A round loudspeaker sits in each flank of a robot's base, low down where shoes and chair legs pass. We want a ring that covers its rim, clamps it and holds the grille. That makes 240 rings a year, in blue.

The datum is the outer face of the base cover, a flat ABS wall 3 mm thick with a 94 mm opening. The speaker lies on that face with a flange 116 mm across and 1.5 mm thick. Flange and wall both have four holes on a 106 mm circle. Self-tapping screws, 2.9 x 13 mm, come from inside the cover, with their heads on the wall's inner side.

The grille is a steel disc, 122 mm across and 0.91 mm thick, and is bonded in from outside. No screw may show.

Every feature but the screw holes is round, so the ring is turned from a routed blank of ABS plate. That needs no mould for 240 a year, and the paint holds well.

The ring is 148 mm across and 12 mm high. A recess of 116.8 x 1.5 mm behind takes the speaker's flange, so the ring sits on the wall outside it. The bore is 96 mm, wider than the wall's opening. In front, a recess of 122.6 x 1.5 mm lets the grille lie 0.6 mm below the rim, where a shoe is less likely to catch it. The outer edge is rounded to 6 mm, so things slide off.

Between the recesses 9 mm of plastic remains. The screws go through wall and flange, 4.5 mm together, and reach 8.5 mm into the ring. Their 2.3 mm holes can therefore run through under the grille, and the points stay hidden.

The part in CadQuery (millimetres):

```python
"""Speaker bezel."""

import cadquery as cq

BEZEL_D = 148
BEZEL_H = 12
GRILLE_D = 122
SPEAKER_D, SPEAKER_CUT, SPEAKER_PCD, SPEAKER_FLANGE = 116, 94, 106, 1.5

bezel = (
    cq.Workplane("XY")
    .circle(BEZEL_D / 2)
    .extrude(BEZEL_H)
    .faces(">Z")
    .edges()
    .fillet(6)
    .faces(">Z")
    .workplane()
    .hole(SPEAKER_CUT + 2)
    .faces("<Z")
    .workplane()
    .circle(SPEAKER_D / 2 + 0.4)
    .cutBlind(-SPEAKER_FLANGE)
    .faces(">Z")
    .workplane()
    .circle(GRILLE_D / 2 + 0.3)
    .cutBlind(-1.5)
    .faces(">Z")
    .workplane()
    .polarArray(SPEAKER_PCD / 2, 45, 360, 4)
    .hole(2.3)
)

result = bezel
```
